The spindle turns a gripper head while a push rod works through its middle. Heights are from its lower end.
- Ring nut M12 x 0.75 at 0 to 3.
- Two bearings, bore 12, at 3 to 8 and 17 to 22. The upper inner ring may be touched up to 14.5 diameter.
- Wave washer, bore 17, at 22 to 22.7; above it a 19.2 mm case opening.
- Pulley, bore 12, at 8 to 17, driven by a 2 x 2 x 6 key.
- Push rod 7 mm in diameter. A spring 8.8 across enters from below and bears at height 8.
- Gripper head: underside at 28.8, with a recess 18.44 x 1 deep, two M2 screws at (0, ±7.3) and a 2 mm dowel at (5, 5).
- Torque 0.26 N m at peak, thrust 100 N.
- 600 a year, dry rooms.

Bearings, pulley and nut all go on from below, so one 12 mm journal serves them all and ends at a single 14.5 mm shoulder. That shoulder is 1.2 high and carries the spindle past the wave washer before it widens to 18.4, which clears the case opening by 0.4 all round and centres the gripper head.

The bore is 7.5 for the rod, opened to 9.2 over the lowest 8 mm for the spring. The keyway has to stay above that pocket. It runs from 9.5 to 15.5 and is only 1.2 deep, which leaves 1.05 mm of wall under the key. At 0.26 N m the key sees 0.26 / 0.006 = 43 N, which this depth carries easily.

303 stainless turns cleanly and needs no coating on the bearing fits. A short relief ends the thread. The keyway and the head's holes are milled afterwards.

CAD program (CadQuery, mm):

```python
"""Spindle."""

from math import radians, tan
import cadquery as cq

PITCH = {1.6: 0.35, 2: 0.4, 2.5: 0.45, 3: 0.5, 5: 0.8, 6: 1, 8: 1}
LEAD_IN = 0.3
CLAMP_GAP = 0.15  # a clamped bearing stands this far out of its seat
DOWEL_D = 2
DOWEL_L = 6
MOTOR_L = 51
CAP_H = 16.5
GRIP_PLATE_H = 5
COLUMN_H = 33
LOWER_H = 16
UPPER_H = 12
GRIP_PLATE_Z = CAP_H + MOTOR_L
COLUMN_Z = GRIP_PLATE_Z + GRIP_PLATE_H
LOWER_Z = COLUMN_Z + COLUMN_H
UPPER_Z = LOWER_Z + LOWER_H
TOP_Z = UPPER_Z + UPPER_H
SPINDLE_BEARING = (12, 21, 5)
SPINDLE_RING_D = 14.5
RING_NUT_H = 3
SPINDLE_RELIEF_D, SPINDLE_RELIEF = 10.9, (2.7, 4.2)
PULLEY_H = 9
PULLEY_Z = LOWER_Z + RING_NUT_H + SPINDLE_BEARING[2]
UPPER_BEARING_Z = PULLEY_Z + PULLEY_H
SPINDLE_STEP = 1.2
SPINDLE_HEAD_D, SPINDLE_BORE = 18.4, 7.5
KEY_W = 2
KEY_L = 6
KEY_FLOOR = 4.8
KEY_Z = PULLEY_Z + PULLEY_H / 2
HEAD_Z = TOP_Z + 0.8
HEAD_BOLTS = [(0, -7.3), (0, 7.3)]
HEAD_RECESS_H = 1
HEAD_DOWEL = (5, 5)
HEAD_BOLT_DEPTH = 4.8
SPINDLE_L = HEAD_Z + HEAD_RECESS_H - LOWER_Z
NUT_Z = COLUMN_Z - 0.8
NUT_FLANGE_H = 3
CARRIAGE_Z = NUT_Z + NUT_FLANGE_H
CARRIAGE_H = 20.8 - CLAMP_GAP
RETAINER_Z = CARRIAGE_Z + CARRIAGE_H + CLAMP_GAP
ROD_COLLAR_H = 1
ROD_FLANGE_H = 1
ROD_CONE_H = 1
SPRING_L = 15
SPRING_SEAT_D = 9.2
SPRING_Z = RETAINER_Z + ROD_COLLAR_H + ROD_CONE_H + ROD_FLANGE_H
SPRING_SEAT_H = SPRING_Z + SPRING_L - LOWER_Z


def turned(points):
    """A turned piece, from the (diameter, z) corners of its half section."""
    return (
        cq.Workplane("XZ")
        .polyline([(d / 2, z) for d, z in points])
        .close()
        .revolve(360, (0, 0, 0), (0, 1, 0))
    )


def stepped(d, depth, drill_d, drill_depth):
    """The cutter for a blind hole that ends in the drill's point."""
    point = drill_d / 2 / tan(radians(70))
    return turned([(0, 0), (d, 0), (d, -depth), (drill_d, -depth),
                   (drill_d, -drill_depth), (0, -drill_depth - point)])


def tapped(d, depth):
    return stepped(d, depth, d - PITCH[d], depth + 2 * PITCH[d])


def reamed(d, depth):
    return stepped(d, depth, d - 0.2, depth + 0.6)


def spindle_profile():
    d, shoulder = SPINDLE_BEARING[0], UPPER_BEARING_Z + SPINDLE_BEARING[2] - LOWER_Z
    low, high = SPINDLE_RELIEF
    return [(d - 1, 0), (d, 0.5),
            (d, low), (SPINDLE_RELIEF_D, low), (SPINDLE_RELIEF_D, high), (d, high),
            (d, shoulder), (SPINDLE_RING_D, shoulder),
            (SPINDLE_RING_D, shoulder + SPINDLE_STEP), (SPINDLE_HEAD_D, shoulder + SPINDLE_STEP),
            (SPINDLE_HEAD_D, SPINDLE_L - LEAD_IN), (SPINDLE_HEAD_D - 2 * LEAD_IN, SPINDLE_L)]


def bore_profile():
    """The through bore and the spring seat, from the top down."""
    return [(SPINDLE_BORE, SPINDLE_L), (SPINDLE_BORE, SPRING_SEAT_H),
            (SPRING_SEAT_D, SPRING_SEAT_H), (SPRING_SEAT_D, LEAD_IN),
            (SPRING_SEAT_D + 2 * LEAD_IN, 0)]


spindle = turned([*spindle_profile(), *bore_profile()])

keyway = (
    cq.Workplane("YZ", origin=(KEY_FLOOR, 0, KEY_Z - LOWER_Z))
    .slot2D(KEY_L, KEY_W, 90)
    .extrude(KEY_W)
)
spindle = spindle.cut(keyway)

for x, y in HEAD_BOLTS:
    spindle = spindle.cut(tapped(2, HEAD_BOLT_DEPTH).translate((x, y, SPINDLE_L)))
spindle = spindle.cut(reamed(DOWEL_D, DOWEL_L / 2).translate((*HEAD_DOWEL, SPINDLE_L)))

result = spindle
```
